This piece joins a camera's turntable to its pan motor and pan shaft. Heights are from z = 0, positive up, all on the pan axis.

The motor's magnet ring is 47 outside and sits at z = 4.5 to 12.5; it runs 0.3 mm from the stator, which stands below z = 13. The shaft comes down from above: an 11.95 mm journal, and a 26 mm flange, 3 mm thick, whose underside is at z = 17.3, tapped for four M2 screws at radius 10.5 on the diagonals. The turntable's underside is at z = 18, with a locating recess 62 across and 1 deep, a pocket 48 across inside it up to z = 24.4, and four M2 threads at radius 28 on the diagonals. The fixed case round it has a 64 mm opening.

The turntable carries 0.69 kg centred at z = 67, with knocks of 5 g. Dry air, 25 a year.

With a 0.3 mm air gap, the magnet ring has to run true to the shaft. I turn the piece from aluminium and cut the 47 mm rotor bore and the 12 mm shaft bore from the same side.

At 5 g the gimbal pulls sideways with 34 N, 50 mm above the floor: 1.7 N m. The shaft's flange lies flat on a 3.5 mm floor and its four screws share that, with under 50 N on the worst. They are countersunk from below, out of the motor's way.

The body is 50 mm outside, a 1.5 mm wall round the magnets. That leaves about 1 mm beside the heads of the turntable's screws, which go up through a 2.5 mm flange. The flange is 61.95 mm across, so it centres in the turntable's recess and clears the case by 1 mm. A 44 mm dish in the top, 1.7 mm deep, takes the lower part of the shaft's flange; the upper 1.3 mm stands in the turntable's pocket. A ledge above the rotor sets its height.

The part in build123d (millimetres):

```python
"""Pan bell."""

import math
from types import SimpleNamespace
from build123d import *

Z_TURNTABLE = 202
WEB_SINK = 0.3
ROTOR_AT, ROTOR_T = 4.5, 8
PAN_MOTOR = (41, 47)
FLOOR_AT, FLOOR_T, LEDGE = 13.8, 3.5, 1
PAN_PILOT_D = 12
PAN_SCREW_R = 10.5
SLIP = 0.05
LEAD_IN = 0.3
M2_CLEAR = 2.4
M2_SINK_D = 4.5
PAN_JOINT = SimpleNamespace(bearing_d=19, bearing_w=5, inner_d=12.9, outer_bore=16.6, wave_bore=15.2, tube_d=22, flange_d=40, screw_r=16.5, notch_r=14, window_r=16.5, rise=6)
ROTOR_END = ROTOR_AT + ROTOR_T
FLOOR_END = FLOOR_AT + FLOOR_T
Z_PAN_SEAT = 178
BELL_D, BELL_FLANGE_D, BELL_FLANGE_T, BELL_DISH_D, BELL_SCREW_R, BELL_PILOT = 50, 62, 2.5, 44, 28, 1
BELL_TOP = Z_TURNTABLE + BELL_PILOT - Z_PAN_SEAT - PAN_JOINT.rise


def polar(r, degrees):
    return r * math.cos(math.radians(degrees)), r * math.sin(math.radians(degrees))


def half_section(points):
    """Half the section of a round piece, from (radius, z) corners."""
    with BuildSketch(Plane.XZ) as section:
        Polygon(*points, align=None)
    return section.sketch


PAN_SCREWS = [polar(PAN_SCREW_R, a) for a in range(45, 360, 90)]


def rotor_seat(motor, mouth, shaft_d):
    """The room in a moving link for a magnet ring and the shaft: (radius, z) from its mouth to the top of the floor."""
    r, bore, c = motor[1] / 2, shaft_d / 2, LEAD_IN
    return [(r + c, mouth), (r, mouth + c), (r, ROTOR_END), (r - LEDGE, ROTOR_END), (r - LEDGE, FLOOR_AT), (bore + c, FLOOR_AT), (bore, FLOOR_AT + c), (bore, FLOOR_END)]


BELL_SCREWS = [polar(BELL_SCREW_R, a) for a in range(45, 360, 90)]

r, flange, under, bore, c = BELL_D / 2, (BELL_FLANGE_D - SLIP) / 2, BELL_TOP - BELL_FLANGE_T, PAN_PILOT_D / 2, LEAD_IN
with BuildPart() as bell:
    revolve(half_section([*rotor_seat(PAN_MOTOR, ROTOR_AT, PAN_PILOT_D)[:-1], (bore, FLOOR_END - c), (bore + c, FLOOR_END), (BELL_DISH_D / 2, FLOOR_END),
                          (BELL_DISH_D / 2, BELL_TOP), (flange - c, BELL_TOP), (flange, BELL_TOP - c), (flange, under), (r, under), (r, ROTOR_AT)]), Axis.Z)
    with Locations(BELL_SCREWS):
        Hole(M2_CLEAR / 2)
    with Locations([Pos(x, y, FLOOR_AT) * Rot(180, 0, 0) for x, y in PAN_SCREWS]):
        CounterSinkHole(M2_CLEAR / 2, M2_SINK_D / 2 + WEB_SINK, FLOOR_T, 90)

result = bell.part
```
